Scrapers keep the wall of a soft-serve barrel clean, but the ice near the shaft would just turn with it. This part stirs that core. It turns with the beater at 185 rpm.

- Shaft: 18 mm across.
- Scraper holders run along the barrel; their inner faces stay 32 mm from the axis.
- Two carrier plates on the shaft, 6 mm thick and 171 mm apart between their middles, each have a lug that spans 80° to 100° about the axis and reaches 32 mm out, and two arms, 12 mm wide, that run out toward the scraper holders at 163° and 343°. The part starts at the first lug's 100° flank and ends at the second's 80° flank.
- Stiff ice, down to about −20 °C at the wall.
- Washed by hand every day: no edges, corners or crevices.
- 120 a year.

Round rod has no edges to cut a hand or hold old mix, so I coil 8 mm 304 rod on a mandrel. At 120 a year that needs no more tooling than the mandrel.

The coil's centre line lies 25 mm from the axis. Its inside is then 21 mm out, 12 clear of the shaft, so ice can flow through. Its outside is at 29, which leaves about 3 mm to the scraper holders.

The lugs take up 20° between start and end, so the coil makes three turns less 20°, or 2.94. Over 171 mm that is a pitch of 58 mm, open enough for a brush. The rod is about 490 mm long when straight.

The rod climbs at 20°, so both ends are cut 20° off square to butt flat on the lugs' flanks; a square end would gape by 3 mm. They are welded there all round, the welds are ground smooth, and the whole beater is passivated afterwards.

With the lugs at 80° to 100° the coil leaves a crevice: 49° after its start it passes the edge of the first plate's arm. It has climbed 7.9 mm there, of which half the plate takes up 3 and half the sloping rod 4.3, so only 0.6 mm is left, too little for a brush. So I ask the plates' designer to turn the lugs on both plates back by 17°, to 63° to 83°, and the coil turns with them. It then meets that edge 66° after its start and 10.6 mm up, and clears the arms of both plates by over 3 mm. Its own shape stays as it is. No beater may be made before the lugs are turned.

The model, in FreeCAD:

```python
"""Beater helix.

z = 0 is the middle of the first carrier plate, and +x points along the lug's flank where the coil starts (100° in the brief, 83° with the lugs turned back).
The section is drawn round in a plane through the axis, so the modelled rod is only 7.5 thick across its slope; the real rod is 8 all round.
"""

import FreeCAD as App
import Part
from FreeCAD import Vector

SPIDERS = (75, 246)
HELIX_R, HELIX_ROD, LUG_TURN = 25, 8, 10


def long(span):
    return span[1] - span[0]


HELIX_TURNS = 3 - 2 * LUG_TURN / 360
HELIX_PITCH = long(SPIDERS) / HELIX_TURNS

helix = Part.makeHelix(HELIX_PITCH, HELIX_PITCH * HELIX_TURNS, HELIX_R)
section = Part.Wire(Part.makeCircle(HELIX_ROD / 2, Vector(HELIX_R, 0, 0), Vector(0, -1, 0)))

result = Part.Wire(helix).makePipeShell([section], True, True)
Part.show(result)
```
